Guests look straight at this one: the post that holds a glass dripper over a carafe while the robot pours.

It stands on a foot plate, 54 x 50 mm, through which two M5 screws come up, 20 mm apart side by side. Take the point midway between them, on the plate's top, as zero. A 4 mm steel holder lies on the post's top at 272 mm, fixed from above by two M4 screws 24 mm apart, 46 mm forward of zero. The holder carries the dripper 128 mm forward of zero. Below it stands a carafe, 117 mm across and 220 mm high, on the same centre. Leave at least 30 mm free behind the carafe's body for the gripper.

An arm may press down on the dripper with 30 N. Coffee and hot water run over it. We need 100 a year.

The top has to lean 46 mm forward of the foot while the lower part stays back from the carafe. I want that as one smooth curve, so the post is sand-cast in A356, lying flat, and polished. Bending a tube would leave both ends needing welded plates.

The section is a soft oval, about 38 x 42 mm at the foot, slimmer just above it, and 60 x 60 mm at the top, where it spreads under the holder. Beside the carafe's body its front stays more than 50 mm away, so the fingers have room.

It is solid. Thirty newtons at 128 mm is 3.8 N m, and the slimmest section's modulus is near 4,000 mm³, so the stress is about 1 MPa. The post never moves, so its weight does little harm, and there is no core to place.

Both ends are faced and tapped: M5, 14 mm deep below, and M4, 10 mm deep above.

CAD program (CadQuery, mm):

```python
"""Stand post. The origin lies on the dripper's axis, 128 mm forward of the brief's zero and 10 mm below it; y runs back and z up."""

import math
import cadquery as cq


def blend(items, shares):
    return sum((item * share for item, share in zip(items[1:], shares[1:])), items[0] * shares[0]) * (1 / sum(shares))


def padded(line):
    return [line[0] * 2 - line[1], *line, line[-1] * 2 - line[-2]]


HOOP_STEPS = 8  # steps along each span, and along each quarter of a hoop


def flow(items, u):
    """The point at u (0 to 1) on the span of a cubic B-spline that four items guide."""
    return blend(items, ((1 - u) ** 3, 3 * u**3 - 6 * u**2 + 4, -3 * u**3 + 3 * u**2 + 3 * u + 1, u**3))


def reach(heights, share):
    """The u at which a span has climbed a share of its height."""
    if share in (0, 1):
        return share
    z = flow(heights, 0) * (1 - share) + flow(heights, 1) * share
    low, high = 0, 1
    for _ in range(50):
        u = (low + high) / 2
        low, high = (u, high) if flow(heights, u) < z else (low, u)
    return u


def hoop(front, back, z, half):
    """A level hoop of four conic quarters (crook, flank, back, flank)."""
    s = 2 * 0.5 ** (1 / POST_POWER) - 1
    weight = s / (1 - s)
    middle = cq.Vector(0, (front + back) / 2, z)
    depth = (back - front) / 2
    arms = [cq.Vector(0, -depth, 0), cq.Vector(half, 0, 0), cq.Vector(0, depth, 0), cq.Vector(-half, 0, 0)]
    steps = [i / HOOP_STEPS for i in range(HOOP_STEPS + 1)]
    edges = []
    for a, b in zip(arms, arms[1:] + arms[:1]):
        corners = [middle + a, middle + a + b, middle + b]
        points = [blend(corners, ((1 - v) ** 2, 2 * weight * v * (1 - v), v**2)) for v in steps]
        tangents = [b * (2 * weight), a * (-2 * weight)]
        edges.append(cq.Edge.makeSpline(points, tangents=tangents, parameters=steps, scale=False))
    return cq.Wire.assembleEdges(edges)


def skin(rows):
    """The post's body: conic hoops that flow along the guide lines as a cubic B-spline does."""
    lines = [padded(line) for line in zip(*rows)]
    # the hoops crowd towards the ends of each span, which keeps the loft from rippling
    climb = [0, *[(1 - math.cos(math.pi * i / HOOP_STEPS)) / 2 for i in range(1, HOOP_STEPS)], 1]
    body = None
    for k in range(len(rows) - 1):
        guides = [line[k:k + 4] for line in lines]
        stations = [reach(guides[2], share) for share in climb]
        hoops = [hoop(*[flow(guide, u) for guide in guides]) for u in stations]
        span = cq.Workplane(obj=cq.Solid.makeLoft(hoops))
        body = span if body is None else body.union(span, clean=False, glue=True, tol=1e-4)
    return body


PITCH = {2: 0.4, 2.5: 0.45, 3: 0.5, 4: 0.7, 5: 0.8, 6: 1, 8: 1.25, 10: 1.5}
PILOT_PAST = 3  # pitches that a blind hole is drilled past its thread


def drill(body, plane, places, d, depth):
    return body.cut(cq.Workplane(plane).pushPoints(places).circle(d / 2).extrude(-depth), clean=False)


def tap(body, plane, places, m, depth):
    """Blind tapped holes, down from the plane."""
    body = drill(body, plane, places, m, depth)
    return drill(body, plane, places, m - PITCH[m], depth + PILOT_PAST * PITCH[m])


STAND_POST_Y = 128
STAND_H = 282
HOLDER_Y = 82
STAND_FOOT = (54, 50, 10)
FOOT_SCREWS, HOLDER_SCREWS = [(x, 0) for x in (-10, 10)], [(x, 0) for x in (-12, 12)]
POST_POWER = 1.9
# front, back, z, half width
POST_ROWS = (
    (109, 147, STAND_FOOT[2], 21),
    (112, 146, 18, 18),
    (112, 146, 100, 19),
    (108, 146, 190, 22),
    (92, 140, 250, 27),
    (52, 112, STAND_H, 30),
)

foot = cq.Plane(origin=(0, STAND_POST_Y, STAND_FOOT[2]), xDir=(1, 0, 0), normal=(0, 0, -1))
top = cq.Plane(origin=(0, HOLDER_Y, STAND_H), xDir=(1, 0, 0), normal=(0, 0, 1))

part = skin(POST_ROWS)
part = tap(part, foot, FOOT_SCREWS, 5, 14)
part = tap(part, top, HOLDER_SCREWS, 4, 10)

result = part
```
